Inside our gate valve a lever swings on a fixed pivot, and this piece hangs that pivot from the bonnet. The pivot's axis is 60.2 mm below the bonnet's underside, where a pocket of 25.1 x 15.1 mm, 1.5 mm deep and open at its corners, locates the piece. The long side lies in the plane of the lever's swing.

The lever is 8 mm thick and needs 0.5 mm free on each side. When the valve is open, its upper edge rises at 47° and passes 8 mm from the pivot's axis. The pivot pin is 6 mm, held by locking rings 15.2 mm apart. The body's walls are 22 mm apart.

If the gate jams and someone pulls the crank hard, the pin sees an estimated 4.3 kN sideways in the plane of swing and 3.9 kN downward. Reaching yield is acceptable then; breaking is not. Ultra-high vacuum, no grease, 250 °C bake. 600 a year.

Sideways load on a long arm decides this piece. It is 304 bright bar of 25 x 15 mm, which fits the pocket as bought. The bar is sawn to length, faced at its root, slotted from both sides, and reamed through both cheeks in line. It is laser-welded to the bonnet, and the pocket's open corners vent the joint.

**Slot.** It is 9 mm wide, for the lever and its play, and leaves two 3 mm cheeks. At the fork's edge the open lever reaches 12.5 x tan 47° + 8/cos 47° = 25 mm above the pin. The slot runs straight to 25 mm and ends in a 4.5 mm radius, which clears the lever's corners. Above it the bar stays solid.

**Strength.** The bar is weakest at the end of the straight cheeks. There 4.3 kN x 25 mm on 2 x 3 x 25²/6 = 625 mm³ gives 172 MPa, and the downward pull adds 26. About 200 MPa is the yield of 304, as the brief allows for a jam.

The weld at the root is stressed higher still. It must go 3 mm deep on all four sides. Without the open corners, that frame has about 1050 mm³ and 195 mm². There 4.3 kN x 60.2 mm gives 247 MPa, and the downward pull adds 20. At about 267 MPa the weld's edges yield in a jam, but 304 breaks only at about 500.

The part in CadQuery (millimetres):

```python
"""Fork. The origin is on the pivot's axis, 60.2 mm below the bonnet's underside; Z points up to the bonnet."""

import cadquery as cq

FLANGE_D = 202.5
AXIS = FLANGE_D / 2
MOUTH = AXIS + 312
RIM_T = 11.5
LAND_SUNK = 0.4
GASKET_T = 1.5
BONNET_Z = MOUTH + RIM_T + GASKET_T - 2 * LAND_SUNK
CARRIAGE_T = 8
PIVOT = (56, AXIS + 264)
LEVER_R = 8
LINK_T = 3
SIDE_PLAY = 0.5
PIN_D = 6
LINK_Y = CARRIAGE_T / 2 + SIDE_PLAY
FORK_L = 25
FORK_W = 2 * (LINK_Y + LINK_T)
FORK_SLOT = 25
FORK_SUNK = 1.5
FORK_H = BONNET_Z + FORK_SUNK - PIVOT[1]

slot = (
    cq.Workplane("YZ")
    .slot2D(2 * FORK_SLOT + 2 * LINK_Y, 2 * LINK_Y, 90)
    .extrude(FORK_L, both=True)
)
pin_hole = cq.Workplane("XZ").circle(PIN_D / 2).extrude(FORK_W, both=True)

fork = (
    cq.Workplane("XY", origin=(0, 0, -LEVER_R))
    .box(FORK_L, FORK_W, FORK_H + LEVER_R, centered=(True, True, False))
    .cut(slot)
    .cut(pin_hole)
)

result = fork
```
